- Job: corner upright of a machine cabinet, between its foot plate and its deck.
- Datum: centre of the lower end; x across the cabinet, y along its depth, z up.
- Foot plate at z 0, with two 9 mm holes at x ±20. Deck underside at z 508, with an M8 countersunk hole at x +20.
- Rails of 40 × 80 slot profile, standing on edge, butt against it with their centres at z 40 and 468. One pair meets the face at x −40, centred on y 0. The other meets a y face at ±20, centred on x +20.
- Each rail end has two M8 threads, 20 above and below its centre.
- Hinges and panels are added at heights that differ between orders.
- Load: 1 kN downward, when the 200 kg machine rocks on two feet.
- 240 a year, for both left and right corners.

Fittings at changing heights call for slots along the whole length, so the post is sawn from stock 40 × 80 profile, 508 mm long. The section has about 1,100 mm², so 1 kN gives about 1 MPa.

The rails hold by button-head screws in their end threads, whose heads slide down the post's slots. A key must reach these heads from the far side. So 7.5 mm holes cross the post in both directions at z 20, 60, 448 and 488. They go right through, and one post serves every corner when turned.

Both cores are tapped M8 at each end for foot plate and deck. The threads are 15 mm deep and stop 1.25 mm short of the nearest key hole. Sawing, drilling and tapping are the only work.

CAD program (CadQuery, mm):

```python
"""Post."""

import cadquery as cq

FRAME_Z0, FRAME_Z1 = 100, 608
CELL = 40  # stock 40 x 80 profile with 8 mm slots
SLOT, SLOT_LIP, SLOT_DEPTH, CORE_HOLE, KEY_HOLE = 8.2, 3, 12.5, 6.8, 7.5
POST_LENGTH = FRAME_Z1 - FRAME_Z0
RAIL_Z = (FRAME_Z0 + CELL, FRAME_Z1 - CELL)
CORES = (-CELL / 2, CELL / 2)


def profile(length):
    slot = [(SLOT / 2, 0), (SLOT / 2, -SLOT_LIP), (11.5, -SLOT_LIP), (11.5, -6.5), (5.5, -SLOT_DEPTH)]
    middle = [(12.5, 5.5), (6.5, 11.5), (6.5, 18)]
    middle += [(-x, y) for x, y in reversed(middle)]

    body = cq.Workplane("XY").rect(2 * CELL, CELL).extrude(length).edges("|Z").fillet(2)

    groove = (
        cq.Workplane("XY")
        .polyline([(-x, y) for x, y in slot] + slot[::-1])
        .close()
        .extrude(length)
    )
    faces = [(x, side * CELL / 2, 90 - side * 90) for x in CORES for side in (1, -1)]
    for x, y, angle in faces + [(CELL, 0, -90), (-CELL, 0, 90)]:
        body = body.cut(groove.rotate((0, 0, 0), (0, 0, 1), angle).translate((x, y, 0)))

    hollow = (
        cq.Workplane("XY")
        .polyline(middle + [(-x, -y) for x, y in middle])
        .close()
        .extrude(length)
    )
    corner_hollows = (
        cq.Workplane("XY")
        .rarray(2 * (CELL - 4.2), 2 * (CELL / 2 - 4.2), 2, 2)
        .rect(4.6, 4.6)
        .extrude(length)
        .edges("|Z")
        .fillet(1)
    )
    cores = cq.Workplane("XY").pushPoints([(x, 0) for x in CORES]).circle(CORE_HOLE / 2).extrude(length)
    return body.cut(hollow).cut(corner_hollows).cut(cores)


def tapped_profile(length, thread):
    body = profile(length)
    for z in (0, length - thread):
        body = body.cut(
            cq.Workplane("XY", origin=(0, 0, z))
            .pushPoints([(x, 0) for x in CORES])
            .circle(8 / 2)
            .extrude(thread)
        )
    return body


POST_KEY_Z = [z - FRAME_Z0 + core for z in RAIL_Z for core in CORES]
POST_THREAD = 15

# the key reaches the rail screws through these
long_key_holes = (
    cq.Workplane("YZ")
    .pushPoints([(0, z) for z in POST_KEY_Z])
    .circle(KEY_HOLE / 2)
    .extrude(CELL, both=True)
)
cross_key_holes = (
    cq.Workplane("XZ")
    .pushPoints([(CELL / 2, z) for z in POST_KEY_Z])
    .circle(KEY_HOLE / 2)
    .extrude(CELL / 2, both=True)
)

post = tapped_profile(POST_LENGTH, POST_THREAD).cut(long_key_holes).cut(cross_key_holes)

result = post
```
